This piece holds down the rear edge of a removable nose cover, on the right shoulder of a drone's fuselage. Datum: the point where the screw's axis meets the outer surface. X points right, Y forward and Z outward.
- The fixed skin is 2.0 mm thick. Its inner face ends at about Y -20, and everything behind that is free for fixing to.
- The cover is 1.9 mm thick and starts at about Y -18. It has a 4.5 mm hole at the datum for an M4 x 10 button screw.
- Both skins follow the fuselage's double curve, supplied as a surface.
- The screw is undone for every payload change, so the thread must last.
- Air pulls the cover outward with about 40 N at this screw.
- Nothing may show outside. 60 a year.

The lug has to hang from one skin and hold a thread under another, on a surface that curves both ways. Printed in PA12 powder, its top face takes that curve directly, with no tool to pay for at 60 a year.

The body is a round-ended bar 18 mm wide, from Y -53 to Y 9, and its underside lies 11 mm below the datum. Its top follows the fixed skin's inner face with 0.15 mm for glue. About 33 mm of its length is bonded. A 40 N pull at the screw, some 36 mm from the joint's middle, tries to peel it with 1.5 N m, or about 0.5 MPa at its edge, which a toughened glue can hold.

Round the screw a 10 mm boss rises to 2.05 mm below the surface, just under the cover. It is 12 mm long, with a 5.6 mm hole for a heat-set M4 insert 8 mm long, because a thread cut in nylon would wear. The usual M4 insert of this length takes that size. A 5 mm hole would be 0.6 mm too small, and the insert could bulge or split the boss as it goes in. At 5.6 mm the boss still has a wall of 2.2 mm.

CAD program (CadQuery, mm):

```python
"""Right shoulder lug."""

import math

import cadquery as cq

HULL_WALL = 2.0
COVER_WALL = 1.9
HULL_BOND = 0.15
HULL = [
    (-620, 194, 480, 823, 655, 4.0, 4.4),
    (-450, 213, 470, 848, 650, 4.1, 5.0),
    (-250, 224, 469, 860, 648, 4.2, 5.0),
    (0, 232, 469, 858, 645, 4.1, 5.0),
    (330, 241, 469, 846, 635, 3.4, 5.0),
    (650, 256, 469, 892, 615, 2.4, 5.0),
    (900, 268, 460, 960, 595, 2.2, 4.4),
    (1100, 266, 450, 968, 572, 2.1, 3.6),
    (1300, 234, 450, 900, 542, 2.1, 2.8),
    (1450, 160, 468, 762, 520, 2.0, 2.3),
    (1545, 0, 512, 512, 512, 2.0, 2.0),
]
NOSE = HULL[-1][0]
TAIL_END = -612
HULL_DRAFT = 1.5
SHOULDER_SCREW = (130, 346)


def closed(points):
    """A closed outline of a spline through points and a straight line back to its start."""
    run = [cq.Vector(*p) for p in points]
    spline = cq.Edge.makeSpline(run, parameters=list(range(len(run))))
    return cq.Wire.assembleEdges([spline, cq.Edge.makeLine(run[-1], run[0])])


def hull_row(y):
    """The fuselage's row at y. Rows blend over the root of the distance from the nose, which rounds it."""
    knots = [-math.sqrt(NOSE - row[0]) for row in HULL]
    s = -math.sqrt(NOSE - y)
    k = min(max(sum(knot <= s for knot in knots), 1), len(HULL) - 1) - 1
    step = knots[k + 1] - knots[k]
    t = (s - knots[k]) / step

    def slope(i, column):
        if i == 0:
            return 2 * (HULL[1][column] - HULL[0][column]) - slope(1, column)
        a, b = i - 1, min(i + 1, len(HULL) - 1)
        return step * (HULL[b][column] - HULL[a][column]) / (knots[b] - knots[a])

    return [
        (1 - t) ** 2 * ((1 + 2 * t) * HULL[k][c] + t * slope(k, c)) + t**2 * ((3 - 2 * t) * HULL[k + 1][c] + (t - 1) * slope(k + 1, c)) for c in range(1, 7)
    ]


def hull_level(x, y, z):
    """1 on the fuselage's surface, less inside it. Crown and keel lean away from the centre seam by the draft."""
    half, keel, crown, widest, above, below = hull_row(y)
    high, power = (crown - widest, above) if z > widest else (widest - keel, below)
    high -= abs(x) * math.tan(math.radians(HULL_DRAFT))
    return abs(x / half) ** power + abs((z - widest) / high) ** power


def hull_normal(x, y, z):
    return cq.Vector(*(hull_level(x + a, y + b, z + c) - hull_level(x - a, y - b, z - c) for a, b, c in ((0.01, 0, 0), (0, 0.01, 0), (0, 0, 0.01)))).normalized()


def hull_points(y, inset=0.0, count=32):
    """The right half of the fuselage's section at y, evenly spaced from crown to keel, inset below the surface."""
    half, keel, crown, widest, above, below = hull_row(y)
    fine = []
    for k in range(1201):
        angle = math.pi * k / 1200
        high, power = (crown - widest, above) if k < 600 else (widest - keel, below)
        reach = (abs(math.sin(angle)) ** power + abs(math.cos(angle)) ** power) ** (-1 / power)
        x = half * reach * math.sin(angle)
        fine.append((x, widest + (high - x * math.tan(math.radians(HULL_DRAFT))) * reach * math.cos(angle)))
    run = [0]
    for a, b in zip(fine, fine[1:]):
        run.append(run[-1] + math.dist(a, b))
    points = []
    for k in range(count + 1):
        along = run[-1] * k / count
        i = min(sum(length <= along for length in run), 1200) - 1
        share = (along - run[i]) / (run[i + 1] - run[i])
        x, z = (a + (b - a) * share for a, b in zip(fine[i], fine[i + 1]))
        normal = hull_normal(x, y, z)
        depth = inset / (normal.x**2 + normal.z**2)
        points.append((x - depth * normal.x if 0 < k < count else 0, y, z - depth * normal.z))
    return points


def hull_top(x, y):
    """The point of the fuselage's upper surface at x, y."""
    half, keel, crown, widest, above, below = hull_row(y)
    high = crown - widest - abs(x) * math.tan(math.radians(HULL_DRAFT))
    return (x, y, widest + high * (1 - abs(x / half) ** above) ** (1 / above))


def hull_sections(inset=0.0):
    first, last = math.sqrt(NOSE - TAIL_END), math.sqrt(0.6 + 1.05 * inset)
    behind_nose = [(first + (last - first) * k / 35) ** 2 for k in (0, 0.24, 0.6, *range(1, 36))]
    return [hull_points(NOSE - distance, inset * (1 + 0.9 / distance)) for distance in behind_nose]  # the tight nose needs more inset for the same wall


def hull_body(inset=0.0):
    """The right half of the fuselage as a solid, from TAIL_END nearly to the nose."""
    return cq.Solid.makeLoft([closed(points) for points in hull_sections(inset)])


FORE = (0, 1, 0)
SHOULDER = hull_top(*SHOULDER_SCREW)
SHOULDER_NORMAL = hull_normal(*SHOULDER)
SHOULDER_PLACE = cq.Location(cq.Plane(SHOULDER, cq.Vector(*FORE).cross(SHOULDER_NORMAL), SHOULDER_NORMAL))
LUG_FACE = COVER_WALL + HULL_BOND

room = hull_body(HULL_WALL).moved(cq.Location((0, 0, -HULL_BOND)) * SHOULDER_PLACE.inverse)
boss = cq.Workplane("XY", origin=(0, 0, -LUG_FACE)).circle(5).extrude(-12)
bore = cq.Workplane("XY").circle(2.8).extrude(-15)  # for a heat-set M4 insert

result = (
    cq.Workplane("XY")
    .center(0, -22)
    .slot2D(44 + 18, 18, 90)
    .extrude(-11)
    .intersect(cq.Workplane(obj=room))
    .union(boss)
    .cut(bore)
)
```
